A curved access hatch on the elbow of a robot arm must keep out coolant splash and polishing dust. The housing's seat is a cylinder of 70.5 mm radius, and the hatch's inner face lies at 72.5 mm. The hatch extends over 100° of arc and 113 mm of width, the seat over 102° and 115.4 mm. The opening between them measures 92 mm across the arc, as a chord, by 84 mm in width. Six M3 screws hold the hatch, 52.5 mm either side of the middle, at 0° and ±43°. The hatch is seldom opened, but the seal should survive that. Annual quantity: 300.

The gap is 2 mm and both faces are as cast or as rolled, so the seal must be soft enough to follow them. I cut it from closed-cell nitrile foam 3 mm thick, which is squeezed by a third, takes up no water and withstands the oil in coolant. It is cut flat and rolled into place.

Outside, it follows the hatch. Inside, it is open over 84° and 86 mm, 1 to 3 mm clear of the housing's opening along each side, so no edge hangs into the hole where hands and plugs pass.

The side bands are 13.5 mm wide. The screws pass through them in 3.4 mm holes, which also locate the seal, and nearly 8 mm of unbroken foam remains between the holes and the opening. Water that creeps down a thread therefore still meets a seal. No metal stop sets the gap, so the screws must be tightened evenly to 2 mm. The foam gives them hardly any preload, so thread locker must keep them from working loose.

The part in OpenSCAD (millimetres):

```openscad
// Hatch seal.

$fn = 96;

CLEAR_3 = 3.4;
HATCH_SPAN = 100;
HATCH_HALF = 56.5;
HATCH_R = 70.5;
HATCH_OPENING = [92, 84];
HATCH_SCREW_Y = 52.5;
HATCH_SCREW_STEP = 43;
HATCH_FOAM = 3;
HATCH_GAP = 2;

// Part of a tube about y, span degrees wide, with its crown on +z.
module arch(inner, outer, span, half) {
    rotate([90, 0, 0])
        rotate([0, 0, 90 - span / 2])
            rotate_extrude(angle = span, $fn = 360)
                translate([inner, -half])
                    square([outer - inner, 2 * half]);
}

module hatch_screws() {
    for (k = [-1, 0, 1], s = [1, -1])
        rotate([0, k * HATCH_SCREW_STEP, 0])
            translate([0, s * HATCH_SCREW_Y, HATCH_R])
                children();
}

module hatch_sheet(radius, thickness, opening) {
    difference() {
        arch(radius, radius + thickness, HATCH_SPAN, HATCH_HALF);
        arch(radius - 1, radius + thickness + 1, opening[0], opening[1]);
        hatch_screws()
            cylinder(d = CLEAR_3, h = 12, center = true);
    }
}

hatch_sheet(
    HATCH_R - (HATCH_FOAM - HATCH_GAP) / 2,
    HATCH_FOAM,
    [HATCH_SPAN - 16, HATCH_OPENING[1] / 2 + 1]
);
```
